- Lines the front pivot of an actuator for beds, patient lifts and dental chairs, and centres the pivot in the customer's fork. One part goes in from each side.
- Pin: 12 mm, to run with 0.1 to 0.3 mm of clearance.
- Steel eye: a 15.5 mm cross hole between two flat seats, 20.6 mm apart and 18.5 mm in diameter. Datum: the eye's mid-plane, with a seat 10.3 mm to each side.
- Fork: 28 mm between its cheeks. The pivot should fill it with little side play but turn freely.
- Load: 8,000 N across the pin, shared by two parts. The joint swings slowly through small angles.
- It stands in the open, where it is splashed and wiped down, at −26 to +65 °C.
- 40,000 a year, two in each actuator.

At 40,000 a year a pressing tool pays, and the shape suits it: one round outline along one axis. Sintered stainless steel stands the splashes without plating, which would wear in the bore.

- **Flange:** 18 mm in diameter and 3.5 mm thick. Two of them on seats 20.6 mm apart make 27.6 mm, so the fork has 0.2 mm each side.
- **Barrel:** 10 mm long, so the two barrels stop 0.6 mm short of each other and both flanges can seat. Counting the barrels alone, the pin presses at 8,000 / (2 × 10 × 12) = 33 MPa.
- **Fit:** the barrel is 15.54 mm for a press fit in the 15.5 mm hole. The bore is made 12.2 mm, because pressing in closes it slightly; the pin keeps its clearance.
- **Edges:** a taper helps the barrel find the hole, but it ends at 15.04 mm. Narrow flats beside the tapers spare the press punches a feather edge. The barrel's flat leaves a square corner of 15.54 mm, which catches the edge of a plain 15.5 mm hole by 0.02 mm all round. The eye is a 25 mm round, and at its sides the hole's edge lies 0.5 mm below the seat. So the eye's hole must get a 45° chamfer at each end, 0.6 mm deep from the seat, before the bushes are pressed in.

CAD program (OpenSCAD, mm):

```openscad
// Eye bush. Z = 0 is the flange's face on the eye's seat, 10.3 mm from the
// eye's mid-plane; the barrel points to -Z, toward that plane.

$fn = 96;

FLANGE_D = 18;
FLANGE_T = 3.5;
EYE_BORE = 12.2;
EYE_BUSH_D = 15.5;
EYE_BUSH_L = 10;
EYE_BUSH_GRIP = 0.04;

// A body of revolution about Z from [diameter, z] corners.
module turned(outline) {
    rotate_extrude()
        polygon([for (p = outline) [p[0] / 2, p[1]]]);
}

seat = EYE_BUSH_D + EYE_BUSH_GRIP;

turned([
    [EYE_BORE, -EYE_BUSH_L],
    [seat - 1.4, -EYE_BUSH_L],
    [seat - 0.5, 0.4 - EYE_BUSH_L],
    [seat, 0.4 - EYE_BUSH_L],
    [seat, 0],
    [FLANGE_D, 0],
    [FLANGE_D, FLANGE_T - 0.5],
    [FLANGE_D - 0.5, FLANGE_T - 0.5],
    [FLANGE_D - 2, FLANGE_T],
    [EYE_BORE, FLANGE_T]
]);
```
